Leads to a robot's wrist pass through the middle of a hollow reducer, whose input spins round them. They need a lining that turns with the slow output.

Depths are from the reducer's output face:
- The output has a recess 62 mm across and 3 mm deep, then a 54 mm bore to 25.6 mm.
- From there the input and its pulley, bored 56 mm, spin at up to 1,400 rpm and end at 88.4 mm.
- The forearm's flange, with a 52 mm hole, is screwed against the output face.
- A braided harness 10 mm thick runs through and twists by 150° each way. It wants at least 45 mm of free bore.
- The lining must not touch the input, nor let the harness touch it.
- 200 a year.

The space between the harness and the 56 mm spinning bore is all there is, so this has to be a thin, true tube. It is turned from aluminium 6061-T6.

The outside is 53.9 mm. That slides into the output's 54 mm bore, which holds the tube in line, and leaves 1.05 mm all round to the input. A 50 mm bore leaves a wall of just under 2 mm and more room than the harness asks for.

A flange of 61.8 × 2.9 mm sits on the floor of the recess. The forearm's flange, with its smaller hole, traps it there, so the tube needs no screws of its own. It lies 0.1 mm below the output face: a flange as thick as the recess is deep, turned only 0.05 mm over size, would hold the forearm off that face. Since nothing clamps the thinner flange, it is set in the recess with a little retaining compound, so that it still turns with the output.

At 97.9 mm long it stands 9.6 mm beyond the pulley, and the harness can't reach a moving edge. The corners are bevelled by 0.4 mm to spare the braid.

The part in CadQuery (millimetres):

```python
"""Roll tube."""

import cadquery as cq

BORE = 50
FLANGE_D, TUBE_D = 61.8, 53.9
START, FLANGE_END, END = 0.1, 3, 98  # from the output face; the flange lies 0.1 below it, bonded into its recess
BEVEL = 0.4

result = (
    cq.Workplane("XY", origin=(0, 0, START))
    .circle(FLANGE_D / 2)
    .extrude(FLANGE_END - START)
    .edges(">Z")
    .chamfer(BEVEL)
    .faces(">Z")
    .workplane()
    .circle(TUBE_D / 2)
    .extrude(END - FLANGE_END)
    .faces(">Z")
    .workplane()
    .hole(BORE)
    .faces("<Z or >Z")
    .edges()
    .chamfer(BEVEL)
)
```
